- Winds the hoist line of a toy crane, turned directly by a hand crank.
- Line: 0.8 mm braid, pulling up to 0.5 N. It has to take in 217 mm in at most 12 turns, with two more turns always left on. It must lie in one layer, so that every turn lifts the same.
- Shaft: 4 mm in diameter with a flat 1.5 mm from the axis, passing right through.
- Cheeks of the housing stand 16.4 mm apart. The roof lies 5 mm below the axis.
- The line's end has to be tied on by hand, and the knot must not disturb the winding.
- Yearly need: 50,000.

With a 6.2 mm core, one turn takes π x (6.2 + 0.8) = 22 mm of line, so 217 mm needs 9.9 turns. With two left on, that makes 12. The winding bay is 10.8 mm wide and holds 13 turns side by side.

The drum is 16 mm long, 0.2 mm short of each cheek. Its flanges are 9.4 mm across. They stand two line thicknesses above the core and clear the roof by 0.3 mm.

A third flange cuts off a bay 1.9 mm wide at one end. The line is tied round the core there and leaves through a 1.2 mm notch, so the knot never lies under the winding.

The bore copies the shaft's flat with 0.08 mm of play, and 1 mm of wall remains around it. Torque is under 2 N·mm, so ABS is enough. The mould parts along the axis, with a slide from each side for half the bore.

The part in CadQuery (millimetres):

```python
"""Drum."""

import math

import cadquery as cq

CORE, FLANGE, DRUM_HALF = 6.2, 9.4, 8
SHAFT = 4
SHAFT_FLAT = 1.5


def lathed(*points):
    """Points (x, radius), revolved about x."""
    return cq.Workplane("XY").polyline(points).close().revolve(360, (0, 0, 0), (1, 0, 0))


def keyed(x0, x1, play=0):
    """The length of the shaft that has a flat, or with play its hole."""
    radius, flat = SHAFT / 2 + play, SHAFT_FLAT + play
    half = math.sqrt(radius**2 - flat**2)
    return (
        cq.Workplane("YZ", origin=(x0, 0, 0))
        .moveTo(flat, -half)
        .threePointArc((-radius, 0), (flat, half))
        .close()
        .extrude(x1 - x0)
    )


end, r, rim = DRUM_HALF, CORE / 2, FLANGE / 2
drum = lathed((-end, 0), (-end, rim), (1 - end, rim), (1.1 - end, r), (3 - end, r), (3.1 - end, rim), (4 - end, rim), (4.1 - end, r), (end - 1.1, r), (end - 1, rim), (end, rim), (end, 0))

# the line is tied round the narrow bay, and leaves it by this notch
z0, z1 = r + 0.2, rim + 1
top = 0.6 + (z1 - z0) * math.tan(math.radians(5))
notch = (
    cq.Workplane("YZ", origin=(2.8 - end, 0, 0))
    .polyline([(-0.6, z0), (0.6, z0), (top, z1), (-top, z1)])
    .close()
    .extrude(1.5)
)

result = drum.cut(notch).cut(keyed(-end, end, 0.08))
```
